Please design the jaw of a one-handed sheet metal seamer. Two of the same piece work face to face, the second turned over about the x axis. We need 40,000 a year.

Datum is the jaw pivot, with x toward the handles, y across and z away from the sheet. The front edge is at x = -45 and 150 mm wide. Flanges go in 28 mm deep, and the user must be able to read quarter-inch steps to one inch. The faces should be parallel on 0.6 mm sheet.

The pivot bolt is 7.85 mm in diameter, with 15.05 mm between head and washer for both jaws together. A 6.35 mm link pin sits at x = 22, z = 15, between handle walls 10.4 mm apart and centred on y = 0. Those walls begin at about x = 15.5.

The front edge sees 1.8 kN and the link pin 3.7 kN, many thousands of times. Each jaw must stop when it has opened 5°. Expect rain and grit.

Bending at the neck governs: 1.8 kN × 34 mm = 61 N·m just ahead of the pivot. I use 42CrMo4, investment cast in one piece, hardened and nickel-chrome plated, with the face and lap machined and the holes reamed.

The plate is 32 mm deep and grows from 3.5 mm at its edges to 11.7 mm at the neck. The face stands 0.3 mm off the pivot, so a pair lies parallel on 0.6 mm sheet. Four V notches at each end, 6.35 mm apart, mark the depths.

At the pivot each jaw is half-lapped to 7.45 mm, which leaves 0.15 mm of side play on the bolt. A 2.5 mm cheek stiffens the side that the lap leaves and runs out at x = 15, before the handle. A 5 mm blend and a 3 mm lap fillet ease the corners there. The tail is 10 mm wide to fit the 10.4 mm channel. A shoulder set at 5° behind the pivot meets its twin as the opening stop.

CAD program (FreeCAD, mm):

```python
"""Jaw. The upper jaw; turned over, it is the lower one."""

import math

import FreeCAD as App
import Part
from FreeCAD import Vector

REACH = 45  # front edge to jaw pivot
TAIL = Vector(22, 15, 0)  # link hole of a jaw, from the jaw pivot
PIVOT_HOLE, LINK_HOLE = 8, 6.5  # for M6 and M5 shoulder bolts
SIDE_PLAY = 0.1  # between the half laps
OPEN = 5  # swing of each jaw to its stop, where one hand still spans the grips
WIDTH, DEPTH, EDGE, EDGE_R = 150, 32, 3.5, 1
CROWN, CROWN_WIDTH = 12, 18  # where the three facets meet the neck
FACE = 0.3  # off the pivot, so that the faces lie parallel on 0.6 mm sheet
NOTCHES, NOTCH_PITCH, NOTCH_WIDTH, NOTCH_DEPTH = 4, 6.35, 4, 1.5  # depth marks, a quarter inch apart
NECK, ROOT_R = 10, 3
NAPE, NAPE_R = 8, 40  # behind the plate, where the back's rise flattens slightly toward the tail
LOBE_R, LAP_R, EYE_R = 7, 12.5, 5.5  # round the pivot, the room for the other lobe, round the link hole
BLEND_R, HEEL_R, LAP_FILLET = 5, 3, 3  # before and behind the lobe, and in the lap's corner
CHEEK, CHEEK_END = 2.5, 15  # thickens the lobe's side of the neck, and runs out before the handle
CHEEK_DROP = 1.2  # under the neck's back, where the cheek begins to slope out
SHOULDER = 16  # reach of the opening stop
THROAT = DEPTH - REACH
LAP, LOBE = SIDE_PLAY / 2, NECK / 2 + CHEEK  # inner and outer face of the lobe


def polar(radius, angle):
    return Vector(radius * math.cos(math.radians(angle)), radius * math.sin(math.radians(angle)), 0)


def heading(way):
    return math.degrees(math.atan2(way.y, way.x))


def arc(center, radius, start, end):
    """An arc in the XY plane, counterclockwise between two angles."""
    return Part.makeCircle(radius, center, Vector(0, 0, 1), start, end)


def tangent_on_eye(start, side):
    """Where a line from start touches the eye of the jaw's tail: side 1 above, -1 below."""
    way = TAIL - start
    return TAIL + polar(EYE_R, heading(way) + side * math.degrees(math.asin(EYE_R / way.Length)) + side * 90)


def rounded(corners):
    """An upright prism through corners (x, y, radius), from -DEPTH to DEPTH."""
    points = [Vector(x, y, -DEPTH) for x, y, _ in corners]
    prism = Part.Face(Part.makePolygon(points + points[:1])).extrude(Vector(0, 0, 2 * DEPTH))
    for x, y, radius in corners:
        if radius:
            corner = [e for e in prism.Edges if e.CenterOfMass.distanceToPoint(Vector(x, y, 0)) < 0.01]
            prism = prism.makeFillet(radius, corner)
    return prism


def solid_jaw():
    """The upper jaw about its pivot, without lap and holes."""
    nose, crown, stop = Vector(-REACH, FACE + EDGE, 0), Vector(THROAT, CROWN, 0), polar(SHOULDER, OPEN)
    nape = crown + (crown - nose) * (NAPE / DEPTH)

    # side facets
    points = [
        Vector(-REACH, CROWN_WIDTH / 2, CROWN),
        Vector(-REACH, WIDTH / 2, nose.y),
        Vector(-REACH, WIDTH / 2, CROWN),
    ]
    facet = Part.Face(Part.makePolygon(points + points[:1])).extrude(Vector(REACH, 0, 0))

    points = [Vector(x, -WIDTH / 2, z) for x, z in ((-REACH, FACE), (THROAT, FACE), (crown.x, crown.y), (nose.x, nose.y))]
    plate = Part.Face(Part.makePolygon(points + points[:1])).extrude(Vector(0, WIDTH, 0))
    plate = plate.cut(facet).cut(facet.mirror(Vector(0, 0, 0), Vector(0, 1, 0)))

    def on_rim(edge):
        """Whether an edge bounds the plate's upright sides, other than at the bottom."""
        center = edge.CenterOfMass
        upright = center.x < -REACH + 0.1 or center.x > THROAT - 0.1 or abs(center.y) > WIDTH / 2 - 0.1
        return upright and center.z > FACE + 0.1

    plate = plate.makeFillet(EDGE_R, [e for e in plate.Edges if on_rim(e)])

    # depth marks
    notch = rounded([(0, -NOTCH_DEPTH, EDGE_R), (NOTCH_WIDTH / 2, 0, 0), (0, NOTCH_DEPTH, EDGE_R), (-NOTCH_WIDTH / 2, 0, 0)])
    for n in range(1, NOTCHES + 1):
        for y in (-WIDTH / 2, WIDTH / 2):
            plate = plate.cut(notch.translated(Vector(n * NOTCH_PITCH - REACH, y, 0)))

    # centers of the arcs before and behind the lobe, and of the nape
    blend = Vector(-math.sqrt((LOBE_R + BLEND_R) ** 2 - (BLEND_R - FACE) ** 2), FACE - BLEND_R, 0)
    heel = polar(math.sqrt((LOBE_R + HEEL_R) ** 2 - HEEL_R**2), OPEN) + polar(HEEL_R, OPEN - 90)
    eye_below, eye_above = tangent_on_eye(stop, -1), tangent_on_eye(nape, 1)
    rise, flat = heading(crown - nose), heading(eye_above - nape)
    bend = nape - polar(NAPE_R / math.cos(math.radians((rise - flat) / 2)), (rise + flat) / 2 + 90)

    outline = [
        arc(blend, BLEND_R, heading(blend * -1), 90),
        arc(Vector(0, 0, 0), LOBE_R, heading(blend), heading(heel)),
        arc(heel, HEEL_R, OPEN + 90, heading(heel * -1)),
        *Part.makePolygon([heel + polar(HEEL_R, OPEN + 90), stop, eye_below]).Edges,
        Part.Arc(eye_below, TAIL + Vector(EYE_R, 0, 0), eye_above).toShape(),
        Part.makeLine(eye_above, bend + polar(NAPE_R, flat + 90)),
        arc(bend, NAPE_R, flat + 90, rise + 90),
        *Part.makePolygon(
            [bend + polar(NAPE_R, rise + 90), nose, Vector(-REACH, FACE, 0), Vector(blend.x, FACE, 0)]
        ).Edges,
    ]
    side = Part.Face(Part.Wire(outline)).extrude(Vector(0, 0, 2 * CROWN_WIDTH))  # neck, lobe and tail
    side.Placement = App.Placement(Vector(0, CROWN_WIDTH, 0), App.Rotation(Vector(1, 0, 0), 90))

    root = LOBE + 2 * ROOT_R
    above = Part.makeCylinder(
        2 * DEPTH,
        2 * DEPTH,
        Vector(THROAT, NECK / 2, CROWN - CHEEK_DROP),
        Vector((nose - crown).y / DEPTH, 1, 1),
    )
    cheek = rounded(
        [
            (THROAT - 1, 0, 0),
            (CHEEK_END, 0, 0),
            (CHEEK_END, NECK / 2, 0),
            (LOBE_R + 1, LOBE, ROOT_R),
            (THROAT, LOBE, ROOT_R),
            (THROAT, root, 0),
            (THROAT - 1, root, 0),
        ]
    )
    cheek = cheek.common(side).cut(above)

    shoulder = (CROWN_WIDTH - EDGE_R) / 2
    plan = rounded(
        [
            (THROAT - 2 * ROOT_R, -shoulder, 0),
            (THROAT, -shoulder, 0),
            (THROAT, -NECK / 2, ROOT_R),
            (DEPTH, -NECK / 2, 0),
            (DEPTH, NECK / 2, 0),
            (THROAT, NECK / 2, ROOT_R),
            (THROAT, shoulder, 0),
            (THROAT - 2 * ROOT_R, shoulder, 0),
        ]
    )

    def on_back(edge):
        """Whether an edge runs along either side of the neck's back."""
        center = edge.CenterOfMass
        return THROAT - 0.1 < center.x < TAIL.x / 2 and abs(center.y) > 1 and center.z > CROWN - 0.1

    neck = side.common(plan)
    neck = neck.makeFillet(EDGE_R, [e for e in neck.Edges if on_back(e)])
    return neck.fuse(plate).removeSplitter().fuse(cheek).removeSplitter()


def half_lap(floor):
    """The room for the other jaw's lobe, up to y = floor."""
    room = Part.makeCylinder(LAP_R, NECK, Vector(0, floor, 0), Vector(0, -1, 0))
    return room.makeFillet(LAP_FILLET, [e for e in room.Edges if e.CenterOfMass.y > floor - 0.01])


pivot_hole = Part.makeCylinder(PIVOT_HOLE / 2, 2 * DEPTH, Vector(0, -DEPTH, 0), Vector(0, 1, 0))
link_hole = Part.makeCylinder(LINK_HOLE / 2, 2 * DEPTH, Vector(TAIL.x, -DEPTH, TAIL.y), Vector(0, 1, 0))

result = solid_jaw().cut(half_lap(LAP)).cut(pivot_hole).cut(link_hole).removeSplitter()
Part.show(result)
```
